A pallet fixture hangs between two turning faceplates, and at each end of its welded frame a lug must rest on the faceplate's ledge. Take the frame's end face and the turning axis as datums. The ledge is 300 mm long, runs from 6 to 80 mm off the end face, and its top lies 4 mm below the axis, the gap being shimmed. On a line 43 mm from the end face it has M16 threads at 65 and 115 mm to both sides of the axis, and 10 mm dowels at 40 mm. An air hose and a cable, together 17 mm wide, come along the axis and climb to the frame. Each end carries 250 kg, either way up, and the driven end also up to 2,690 N m about the axis; one piece has to serve both. We need 120 a year.

The torque decides the thickness. Shared by distance among the four M16, it pulls the outer bolt on one side with 8.9 kN and the inner one with 5.0 kN. Their 13.9 kN at 43 mm bends half the lug's root: 596,000 / 13,700 mm³ = 44 MPa at 23.4 mm thick, before any gusset helps.

So it is 25.4 mm S235 plate, plasma-cut to 300 x 76 mm and faced on its underside while it is still loose and small. That length matches the ledge, and the width stops 4 mm short of the faceplate.

A slot 28 mm wide, open at the outer edge and 56 mm deep, lets hose and cable rise through the lug. The 20 mm left at the root keeps the weld to the frame whole.

Welding will move the lug, so its four 17.5 mm bolt holes and two reamed dowel holes come last. Both lugs of a frame are drilled through one template, and fixtures can then be exchanged.

CAD program (build123d, mm):

```python
"""Frame ear."""

from collections import namedtuple
from build123d import *

X, Y, Z = Vector(1, 0, 0), Vector(0, 1, 0), Vector(0, 0, 1)
BOTH = (-1, 1)
T25 = 25.4
SKIM = 2  # comes off a plate or bar where it is faced
CLEAR = {3: 3.4, 4: 4.5, 5: 5.5, 6: 6.6, 8: 9, 10: 11, 12: 13.5, 16: 17.5, 20: 22}
HEAD = {3: 5.5, 4: 7, 5: 8.5, 6: 10, 8: 13, 10: 16, 12: 18, 16: 24}
TIGHT = 0.03


def grid(xs, ys):
    return [(x, y) for x in xs for y in ys]


def either(*sizes):
    """Each size to both sides."""
    return sorted({side * size for size in sizes for side in BOTH})


def facing(origin, normal=Z, x=None):
    """A plane; its x lies along X, or along Y where it faces X."""
    return Plane(origin, x_dir=x or (Y if abs(Vector(normal).X) > 0.9 else X), z_dir=normal)


Reducer = namedtuple("Reducer", "d pilot flange back length circle screw bolts out out_circle out_screw out_count bore offset seat pin")
RV110E = Reducer(244, 208, 25, 12, 73, 226, 10, (12, 15), 170, 140, 12, 6, 40, 0, 47, 16)
WEB_X = 872
OUTPUT_Z = RV110E.length - RV110E.flange
INSULATOR_T = 6
FACEPLATE_L = 48
FACE_Z = OUTPUT_Z + INSULATOR_T + FACEPLATE_L
LEDGE_L = 300
LEDGE_W = 76.2 - SKIM
LEDGE_BOLTS = either(65, 115)
LEDGE_DOWELS = either(40)
DOWEL = (10, 40)
FRAME_L = 1380
EAR_W = 76
EAR_T = T25 - SKIM
EAR_SLOT = (28, 56)


def bore(on, points, d, depth):
    """Flat-bottomed holes into the plane's back."""
    with Locations(on), Locations(*points):
        Cylinder(d / 2, depth, align=(Align.CENTER, Align.CENTER, Align.MAX), mode=Mode.SUBTRACT)


def clear(on, points, screw, depth, sink=0):
    """Clearance holes, counterbored by sink."""
    bore(on, points, CLEAR[screw], depth)
    if sink:
        bore(on, points, HEAD[screw] + 1.5, sink)


def block(size, at=(0, 0, 0), corner=0, mode=Mode.ADD):
    """A block that stands on the point at."""
    with BuildSketch(facing(at)) as plan:
        RectangleRounded(size[0], size[1], corner) if corner else Rectangle(size[0], size[1])
    extrude(plan.sketch, size[2], mode=mode)


def level(z):
    return Plane.XY.offset(z)


row = WEB_X - FACE_Z - LEDGE_W / 2 - FRAME_L / 2
with BuildPart() as ear:
    block((EAR_W, LEDGE_L, EAR_T), (EAR_W / 2, 0, 0))
    block((2 * EAR_SLOT[1], EAR_SLOT[0], EAR_T), (EAR_W, 0, 0), 10, Mode.SUBTRACT)  # hose way
    clear(level(EAR_T), grid([row], LEDGE_BOLTS), 16, EAR_T)
    bore(level(EAR_T), grid([row], LEDGE_DOWELS), DOWEL[0] + TIGHT, EAR_T)

result = ear.part
```
